- Lower half of the frame that swings a gripper's two fingers. Datum: motor axis at the vertical axle; heights z; x and angles from the arm.
- One bearing 4 x 9 x 4 mm, z -7 to -11, sets the fingers' height alone; its outer ring is bonded in with retaining compound, which holds the arm against a push upward. A fixed spacer, 7.5 mm across, stands on its inner ring up to z -5.5.
- Bevel wheel: 10.5 mm bore, z -6.5 to -10; on 8 mm radius, M2 screws at 95.5, 215.5 and 335.5 degrees, 2.5 mm dowel at 185.5.
- Above: a fixed plate down to z -2.5; the thumb's turning hub, 11 mm across to z -5, 9 mm to -5.5.
- Crossbar: stands on z 0, x 13.2 to 21.3; M2 threads at x 16.4, y ±2.4.
- Finger: M2.5 screws at x 22.5 and 31.5, in 4 mm sleeves, which enter the tongue's underside at z -5 and seat at z -4.2.
- Stop: fixed 4 mm buffer, 7.8 mm radius, 259.5 to 301.5 degrees.
- Load: 20 N along the axle at x 63, y 40.
- Ten a year.

Height is short here: bearing, wheel and thumb hub all want the same few millimetres. The hub is therefore a 3.5 mm plate, its top at z -3, with a recess 11.5 mm across for the thumb's hub. That leaves a 1 mm floor and 0.25 mm of air all round. A shallow relief clears the thumb's bearing ring by 0.4 mm. Below it, 1.1 mm of shoulder takes the gear's thrust on this arm's own bearing.

A spigot centres the wheel outside and holds the bearing inside. A 0.5 mm lip gives the crossbar an edge to butt against, which squares it to the arm.

The finger's tongue is 8 x 5 mm. The 20 N load bends it at the first screw with about 808 N mm; counting only the 4 mm of width beside the sleeve's seat, that is 48 MPa. Standing 40 mm to the side, the load also twists the tongue with 800 N mm: 78 MPa of shear, counting only the two strips of 2 x 5 mm beside the seat, and about 143 MPa together, against a yield of some 500 MPa. 7075-T6 suits such thin sections.

Spigot, bore and holes are milled in the first set-up, recess and crossbar seat in the second.

CAD program (CadQuery, mm):

```python
"""Lower arm."""

from math import cos, degrees, radians, sin
import cadquery as cq

M2 = 2
M25 = 2.5
M26 = 2.6
CLEAR = {M2: 2.2, M25: 2.7, M26: 2.8}  # ISO 273, fine
PAN_BORE = 3.8
DOWEL_D = 2.5
EDGE = 0.3
SLIP = 0.01
PRESS, PIN_PRESS = 0.01, 0.02  # what a reamed seat is under its bearing, and under its pin
DOWEL_SEAT = DOWEL_D - PIN_PRESS
WEB_T = 5
SHAFT_D = 4
JAW_BEARING, BEARING_TOP = (SHAFT_D, 9, 4), 11  # 684ZZ, static rating 225 N; it stands a little out of its wheel
JAW_SEAT = JAW_BEARING[1] - PRESS
SHOULDER_BORE = 7.8
POCKET_D = 11.5
THUMB_SPAN = 12.5
RELIEF_D, RELIEF_DEPTH, NOTCH_W = 9.4, 0.4, 3  # in the lower arm's recess: room for the thumb's bearing, and the notches to the stop slot
WHEEL_FLOOR = 6.5
WHEEL_BACK = 10
WHEEL_PIN_R = 8
WHEEL_SCREWS = (-14, 106, 226)
WHEEL_DOWEL = 16
ARM_W, HUB_R, HUB_FILLET, SPIGOT_D, CARRIER_Z = 10, 10.8, 3, 10.5, 3
JAW_PLANE, CROSSBAR_H = 7, 14  # thumb and crossbar are centred this far above the motor axis
CROSSBAR_X0 = 13.2
LIP_W, LIP_H = 1.2, 0.5  # the step that the crossbar butts against
ARM_END = 19
ARM_CORNER = 2
ARM_HOLES, ARM_GRIP = [(16.4, 2.4), (16.4, -2.4)], 5.3
TONGUE_W, TONGUE_T, TONGUE_END, TONGUE_CORNER, TONGUE_FILLET = 8, 5, 34.5, 1, 1.6  # inside the fingers
FINGER_SCREWS = (22.5, 31.5)
SLEEVE_D = 4
SLEEVE_NOSE = 0.8
STOP_R = 7.8
STOP_ANGLE = -60
STOP_SLOT = 4.4
BUFFER_D = 4
FINGER_POSE = 139
WHEEL_POSE = 19.5
SHUT, OPEN, OVERTRAVEL = -21.5, 18.5, 2  # the driver brakes by OPEN, and the buffers lie the overtravel beyond it
LOWER_SEAT = JAW_PLANE - CROSSBAR_H / 2
BEARING_SEAT = BEARING_TOP - JAW_BEARING[2]
LOWER_LAND = BEARING_TOP - THUMB_SPAN
BEARING_FOOT = LOWER_LAND - JAW_BEARING[2]  # the underside of the thumb's lower bearing
FINGER_TO_WHEEL = -WHEEL_POSE - FINGER_POSE


def polar(radius, angle):
    return radius * cos(radians(angle)), radius * sin(radians(angle))


FINGER_PINS = [polar(WHEEL_PIN_R, FINGER_TO_WHEEL - a) for a in (*WHEEL_SCREWS, WHEEL_DOWEL)]
STOP_SLACK = degrees((STOP_SLOT - BUFFER_D) / 2 / STOP_R)
WIDEST = OPEN + OVERTRAVEL
STOP_SWEEP = WIDEST - SHUT - 2 * STOP_SLACK  # the buffer meets one end of the slot at each
FINGER_SLOT = (-STOP_ANGLE - FINGER_POSE + WIDEST - STOP_SLACK, -STOP_SWEEP)
FINGER_SLOT_ENDS = (FINGER_SLOT[0], sum(FINGER_SLOT))


def stop_slot(start, sweep):
    inner, outer = STOP_R - STOP_SLOT / 2, STOP_R + STOP_SLOT / 2
    middle, end = start + sweep / 2, start + sweep
    return (
        cq.Workplane("XY")
        .moveTo(*polar(outer, start))
        .threePointArc(polar(outer, middle), polar(outer, end))
        .tangentArcPoint(polar(inner, end), relative=False)
        .threePointArc(polar(inner, middle), polar(inner, start))
        .tangentArcPoint(polar(outer, start), relative=False)
        .close()
    )


def hub_and_arm(end, height):
    base = cq.Workplane("XY", origin=(0, 0, -WHEEL_FLOOR))
    return (
        base.circle(HUB_R).extrude(height)
        .union(base.box(end, ARM_W, height, centered=ahead))
        .edges("|Z").edges("<X").fillet(HUB_FILLET)
        .edges("|Z").edges(">X").fillet(ARM_CORNER)
    )


def with_tongue(arm, height):
    """An arm, drawn out into the tongue that a finger is screwed to."""
    tongue = cq.Workplane("XY", origin=(0, 0, -WHEEL_FLOOR)).box(TONGUE_END, TONGUE_W, height, centered=ahead)
    neck = cq.selectors.BoxSelector((ARM_END - 1, -ARM_W, -WHEEL_BACK), (ARM_END + 1, ARM_W, WHEEL_BACK))
    return (
        arm.union(tongue)
        .edges("|Z").edges(">X").fillet(TONGUE_CORNER)
        .edges("|Z").edges(neck).fillet(TONGUE_FILLET)
    )


ahead = (False, True, False)
height = WHEEL_FLOOR + LOWER_SEAT + LIP_H
arm = with_tongue(hub_and_arm(ARM_END, height), height)

# passes under the fixed plate
arm = arm.cut(
    cq.Workplane("XY", origin=(CROSSBAR_X0 - LIP_W - 3 * HUB_R, 0, -CARRIER_Z))
    .box(3 * HUB_R, 3 * HUB_R, HUB_R, centered=ahead)
)
arm = arm.cut(
    cq.Workplane("XY", origin=(CROSSBAR_X0, 0, LOWER_SEAT))
    .box(TONGUE_END, 2 * ARM_W, LIP_H, centered=ahead)
)
arm = arm.cut(
    cq.Workplane("XY", origin=(ARM_END, 0, LOWER_SEAT - 2 * TONGUE_T))
    .box(TONGUE_END, 2 * ARM_W, TONGUE_T, centered=ahead)
)

arm = arm.union(
    cq.Workplane("XY", origin=(0, 0, -WHEEL_FLOOR))
    .circle(SPIGOT_D / 2 - SLIP)
    .extrude(WHEEL_FLOOR - WHEEL_BACK)
)
arm = arm.edges("<Z").chamfer(EDGE)

arm = (
    arm.faces("<Z").workplane(origin=(0, 0, 0))
    .pushPoints([(0, 0)])
    .cboreHole(SHOULDER_BORE, JAW_SEAT, WHEEL_BACK - BEARING_SEAT)
    .faces("<Z").workplane(offset=WHEEL_FLOOR - WHEEL_BACK, origin=(0, 0, 0))
    .pushPoints(ARM_HOLES)
    .cboreHole(CLEAR[M2], PAN_BORE, WHEEL_FLOOR + LOWER_SEAT - ARM_GRIP)
    .faces("<Z").workplane(offset=TONGUE_T - LOWER_SEAT - WHEEL_BACK, origin=(0, 0, 0))
    .pushPoints([(x, 0) for x in FINGER_SCREWS])
    .cboreHole(M25, SLEEVE_D, SLEEVE_NOSE)
)

arm = arm.cut(cq.Workplane("XY").pushPoints(FINGER_PINS[:-1]).circle(M2 / 2).extrude(-WHEEL_BACK))
arm = arm.cut(cq.Workplane("XY").pushPoints(FINGER_PINS[-1:]).circle(DOWEL_SEAT / 2).extrude(-WHEEL_BACK))
arm = arm.cut(stop_slot(*FINGER_SLOT).extrude(WHEEL_BACK, both=True))

foot = cq.Workplane("XY", origin=(0, 0, BEARING_FOOT))
arm = arm.cut(foot.circle(POCKET_D / 2).extrude(WEB_T))  # the recess for the thumb's boss
arm = arm.cut(
    cq.Workplane("XY", origin=(0, 0, BEARING_FOOT)).circle(RELIEF_D / 2).extrude(-RELIEF_DEPTH)
)
for a in FINGER_SLOT_ENDS:
    notch = cq.Workplane("XY", origin=(0, 0, BEARING_FOOT)).box(STOP_R, NOTCH_W, WEB_T, centered=ahead)
    arm = arm.cut(notch.rotate((0, 0, 0), (0, 0, 1), a))  # leaves a blunt corner where the stop slot meets the recess

result = arm
```
